This part joins a tube fitting to a KF40 vacuum port. Take its sealing face as z = 0, with z pointing away from the port.

Port side, to ISO 2861 DN40: 55 mm outside, a rim 3 mm thick, a back tapered at 15 degrees for the clamp, and a recess 41.2 mm across and 2.5 mm deep for the centering ring.

Back side: the fitting's body, in 316L stainless steel, enters along the axis with a spigot 26.9 mm across and 2.5 mm long. Its shoulder, 29.4 mm across, must seat flat, with the spigot's end flush with the recess floor. The joint is permanent and vacuum tight, and must trap no gas.

While the fitting is tightened, the rim is gripped and 100 Nm passes to the body. Service runs from 1e-7 mbar to 5 bar, at 150 °C with bake-outs at 200 °C. We need 200 a year.

The standard fixes the outside, so my choices are the thickness, the socket and the joint. Recess depth plus spigot length gives 2.5 + 2.5 = 5 mm overall. The 15 degree taper then ends at 40.1 mm, which leaves ample flat for the 29.4 mm shoulder.

I turn it from 316L bar, the same steel as the body, so the two weld without filler. The socket is 27 mm, 0.1 mm over the spigot, with a 0.3 mm chamfer at the back to lead it in.

The seam runs on the recess floor only, so the gap behind it lies on the air side. At 2 mm deep it carries 100,000 / 13.5 / (π x 27 x 2) = 44 MPa in shear, under the 98 MPa or so at which annealed 316L yields. Welding moves the face, so sealing face and recess wall get their last cut afterwards, in one chucking. A 0.2 mm chamfer leads in the centering ring.

The part in build123d (millimetres):

```python
"""Flange. Sealing face on z = 0; the clamp bears on the tapered back."""

from math import radians, tan
from build123d import *

FLANGE_D = 55
FLANGE_T = 5
RIM_T = 3
CLAMP_ANGLE = 15
RECESS_D, RECESS_DEPTH = 41.2, 2.5  # takes the KF40 centering ring
LAND_D = FLANGE_D - 2 * (FLANGE_T - RIM_T) / tan(radians(CLAMP_ANGLE))
RECESS_CHAMFER = 0.2
SOCKET_D, SOCKET_CHAMFER = 27, 0.3  # locates the body for welding


def half_section(*corners):
    """Sketch beside the z axis, through corners given as (diameter, height)."""
    with BuildSketch(Plane.XZ) as section:
        with BuildLine():
            Polyline([(d / 2, z) for d, z in corners], close=True)
        make_face()
    return section.sketch


def circle_at(part, d, z):
    """The round edge of that diameter at that height."""
    circles = part.edges().filter_by(GeomType.CIRCLE)
    return min(circles, key=lambda edge: abs(2 * edge.radius - d) + abs(edge.arc_center.Z - z))


with BuildPart() as flange:
    revolve(half_section((SOCKET_D, RECESS_DEPTH), (RECESS_D, RECESS_DEPTH), (RECESS_D, 0),
                         (FLANGE_D, 0), (FLANGE_D, RIM_T),
                         (LAND_D, FLANGE_T), (SOCKET_D, FLANGE_T)))
    chamfer(circle_at(flange, RECESS_D, 0), RECESS_CHAMFER)
    chamfer(circle_at(flange, SOCKET_D, FLANGE_T), SOCKET_CHAMFER)

result = flange.part
```
